The forearm of a robot is a telescope that must pull out of the elbow in one piece for service. Design the holder that joins it to the elbow's barrel, an aluminium cylinder 112 mm outside, to which it is welded. The tube's axis crosses the barrel's axis at a right angle; measure from that crossing. The tube is 82.0 mm across up to 191 mm, then 82.55, and its inner end passes through the barrel's wall. It must lie parallel to the barrel's end face. The joint sees 1,534 N m of bending, 484 N m of twist and 4 kN along the tube. Water must stay out. Other parts of the arm leave a radius of 65 mm free, but only 51 mm on the side of the barrel's cap, which reaches out to 70 mm. One a robot, 30 a year.

Welding pulls a bore out of line, so the order of work shapes this piece. I turn it from 6061-T6 tube, mill a saddle to the barrel's 112 mm, weld it on, and only then bore it to 82.1 mm, parallel to the barrel's face. Near the weld the bore is relieved to 84 mm, so that the root doesn't catch the tube.

Outside it is 93 mm. That leaves 4.5 mm to the barrel's cap, so on that side the weld's bead may be no more than 4 mm wide. At the relief, 1,534 N m on 26,400 mm³ gives 58 MPa, about half of what 6061 keeps beside a weld.

It ends at 190 mm, before the tube grows. A collar there, 106 mm across, gives depth for six countersunk M6 screws into the tube. Twist puts 484 / 0.041 / 6 = 2.0 kN on each, and pull another 0.7. An O-ring groove lies inboard of the screws, so water that creeps along the tube stops there; thread lock seals the screws' own holes.

The part in FreeCAD (millimetres):

```python
"""Forearm socket. Bored after welding, parallel to the barrel's face. The whole telescope pulls out of it, and lays the elbow's screws open."""

import FreeCAD as App
import Part
from FreeCAD import Vector

CLEAR = {6: 6.6}
SEAL_ROOM = 2.3
SEAL_GROOVE = 3.9
BARREL_D = 112
SOCKET_D = 93
SOCKET_COLLAR = 106
SOCKET_END = 190
SOCKET_SEAL = 162
OUTER_SEAT = 82

X, Y, Z = Vector(1, 0, 0), Vector(0, 1, 0), Vector(0, 0, 1)


def half_section(*steps):
    """The half section of a round piece through points (diameter, z); a third number is a chamfer there."""
    plain, points = [Vector(s[0] / 2, 0, s[1]) for s in steps], []
    for k, step in enumerate(steps):
        near = (plain[k - 1], plain[(k + 1) % len(steps)])
        points += [plain[k] + (n - plain[k]).normalize() * step[2] for n in near] if len(step) > 2 else [plain[k]]
    return Part.Face(Part.makePolygon(points + points[:1]))


def around(diameter, z, count=4, start=0):
    """Places for screws: z points out of the work."""
    seat = App.Placement(Vector(diameter / 2, 0, z), App.Rotation(Y, 90))
    return [App.Placement(Vector(), App.Rotation(Z, start + 360 * k / count)) * seat for k in range(count)]


def countersunk(places, size, depth):
    head = 2.24 * size  # ISO 10642
    # the cone runs on 1 mm beyond the surface
    section = half_section((0, 1), (head + 2, 1), (CLEAR[size], (CLEAR[size] - head) / 2), (CLEAR[size], -depth), (0, -depth))
    cutter = section.revolve(Vector(), Z, 360)
    return [cutter.transformed(place.toMatrix()) for place in places]


SOCKET_SCREWS = around(SOCKET_COLLAR, SOCKET_END - 11, 6, 30)

# Its bore is relieved at the weld
bore = OUTER_SEAT + 0.1
section = half_section((OUTER_SEAT + 2, 27), (SOCKET_D, 27), (SOCKET_D, SOCKET_END - 22), (SOCKET_COLLAR, SOCKET_END - 22, 1), (SOCKET_COLLAR, SOCKET_END, 1),
                       (bore, SOCKET_END, 1), (bore, BARREL_D / 2 + 2), (OUTER_SEAT + 2, BARREL_D / 2 + 2))
socket = section.revolve(Vector(), Z, 360)

groove = Part.makeCylinder(OUTER_SEAT / 2 + SEAL_ROOM, SEAL_GROOVE, Vector(0, 0, SOCKET_SEAL - SEAL_GROOVE / 2))
socket = socket.cut(groove)

# drawn towards -x, so that the cylinder's seam lies at the bottom, clear of the socket
barrel = Part.makeCylinder(BARREL_D / 2, 2 * SOCKET_D, X * SOCKET_D, -X)
socket = socket.cut(barrel)

for screw in countersunk(SOCKET_SCREWS, 6, 14):
    socket = socket.cut(screw)

result = socket
Part.show(result)
```
